Last stage of a cleaning robot's pad drive: it carries and turns the pad's disc. Heights in mm from the underside of the lower bearing.

- Bearings: two of 12 x 21 x 5, at 0 to 5 and 12.5 to 17.5. The upper one's outer ring has 0.2 of play in its seat.
- Pinion: acetal, 18 teeth, module 1, 20 degrees, 36.0 from the axis, from 8.0 to 16.0. A wheel on top of it starts at 16.0 and overhangs this gear.
- Floor under the teeth: 5.5. A low rib on it, 26.85 to 28.05 from the axis, rises to 7.2.
- Disc: plastic, with a hexagonal socket 9.1 across flats from −7.0 to −2.2, drawn on by a 2.9 mm thread-forming screw from below.
- Reduction: 3:1. Torque 1.2 N m steady and 2.0 peak, both ways, at 70 rpm; up to 15 N along the axis.
- Damp air, greased teeth.
- Two per robot, 100,000 a year, from two-part moulds.

Gear, shaft and hexagon carry the same 2.0 N m, so I make them one moulding and save a joint. Nylon is tough and runs well against an acetal pinion. It grows in damp air, so the 54 teeth are made 0.6 % small.

The teeth are 7 mm wide and end 0.7 mm below the overhanging wheel. A 2 mm web with six 10 mm holes joins the rim to the hub.

The journals are 12.08 mm for a press fit in both bearings. Shoulders between them bear only on the inner rings and pass the axial load. The hub is hollow from above, with a wall of about 2 mm at the journals, since a solid 12 mm shaft would sink and lose its roundness.

The hexagon is 9 mm across flats and 5 mm long, with slight draft, and the screw clamps its end against the socket's floor. At peak it sees 5.3 x 2,000 / 9³ = 15 MPa in shear. A 2.4 mm hole in its end takes the screw.

CAD program (CadQuery, mm):

```python
"""Output gear. z = 0 lies 17.5 mm below the underside of the lower bearing."""

import math
import cadquery as cq

DRAFT, RIB_DRAFT = 1, 0.6
PRESS = 0.08
PILOT_D = 2.4
SPUR_M = 1
GEAR_TEETH = 54
BACKLASH = 0.1  # off each tooth's thickness
SWELL = 0.006  # the nylon gear is moulded this much small, and grows in damp air
GEAR_Z = (25.8, 32.8)
BORE_D = 12
BEARING_W = 5
RACE_D = 14.9
LOW_BEARING_Z = 17.5
HIGH_BEARING_Z = 30
HEX_AF = 9
HEX_Z = (10.5, 15.5)


def half_section(*points):
    """A profile of (radius, height) to revolve about z."""
    return cq.Workplane("XZ").polyline(points).close()


def polar(r, degrees):
    return r * math.cos(math.radians(degrees)), r * math.sin(math.radians(degrees))


def level(z):
    return cq.Workplane("XY", origin=(0, 0, z))


def toothed(plane, module, teeth, turn=0):
    """An involute wheel of 20 degrees pressure angle, with a tooth at the angle turn."""
    pitch, pressure = module * teeth / 2, math.radians(20)
    base, tip, root = pitch * math.cos(pressure), pitch + module, pitch - 1.25 * module
    involute = lambda angle: math.tan(angle) - angle
    half = lambda r: math.degrees((math.pi * module / 2 - BACKLASH) / (2 * pitch) + involute(pressure) - involute(math.acos(min(base / r, 1))))
    radii, outline = (root, pitch, tip), plane
    for k in range(teeth):
        middle = turn + 360 * k / teeth
        rising, falling = [polar(r, middle - half(r)) for r in radii], [polar(r, middle + half(r)) for r in radii[::-1]]
        outline = outline.lineTo(*rising[0]) if k else outline.moveTo(*rising[0])
        outline = outline.threePointArc(*rising[1:]).lineTo(*falling[0]).threePointArc(*falling[1:])
    return outline.close()


journal, shoulder, top, web = (BORE_D + PRESS) / 2, RACE_D / 2 - 0.2, HIGH_BEARING_Z + BEARING_W - 0.2, (27, 29)
rim = SPUR_M * GEAR_TEETH / 2 - 3.8
low = LOW_BEARING_Z + BEARING_W

gear = (
    toothed(level(GEAR_Z[0]), SPUR_M * (1 - SWELL), GEAR_TEETH)
    .extrude(GEAR_Z[1] - GEAR_Z[0])
    .cut(level(GEAR_Z[0]).circle(rim).extrude(web[0] - GEAR_Z[0], taper=DRAFT))
    .cut(level(GEAR_Z[1]).circle(rim).extrude(web[1] - GEAR_Z[1], taper=DRAFT))
    .cut(level(GEAR_Z[0]).polarArray(17, 0, 360, 6).circle(5).extrude(GEAR_Z[1] - GEAR_Z[0]))
)

hub = half_section(
    (0, HEX_Z[1]),
    (journal - 0.4, HEX_Z[1]),
    (journal - 0.1, LOW_BEARING_Z),
    (journal, LOW_BEARING_Z + 0.3),
    (journal, low),
    (shoulder, low),
    (shoulder + 0.1, web[0]),
    (shoulder + 0.1, web[1]),
    (shoulder, HIGH_BEARING_Z),
    (journal, HIGH_BEARING_Z),
    (journal, top - 0.4),
    (journal - 0.4, top),
    (0, top),
).revolve(360, (0, 0), (0, 1))
hexagon = level(HEX_Z[1]).polygon(6, 2 * HEX_AF / math.sqrt(3)).extrude(HEX_Z[0] - HEX_Z[1], taper=RIB_DRAFT)
bore = level(top).circle(8.4 / 2).extrude(HEX_Z[1] + 1.5 - top, taper=DRAFT)

# A cored hole that opens at the foot of the hexagon with a lead-in.
lead, pilot_top = 0.3, HEX_Z[1] + 1.5
lean = (pilot_top - HEX_Z[0]) * math.tan(math.radians(RIB_DRAFT))
pilot = half_section(
    (0, HEX_Z[0]),
    (PILOT_D / 2 + lead, HEX_Z[0]),
    (PILOT_D / 2, HEX_Z[0] + lead),
    (PILOT_D / 2 - lean, pilot_top),
    (0, pilot_top),
).revolve(360, (0, 0), (0, 1))

result = gear.union(hub).union(hexagon).cut(bore).cut(pilot)
```
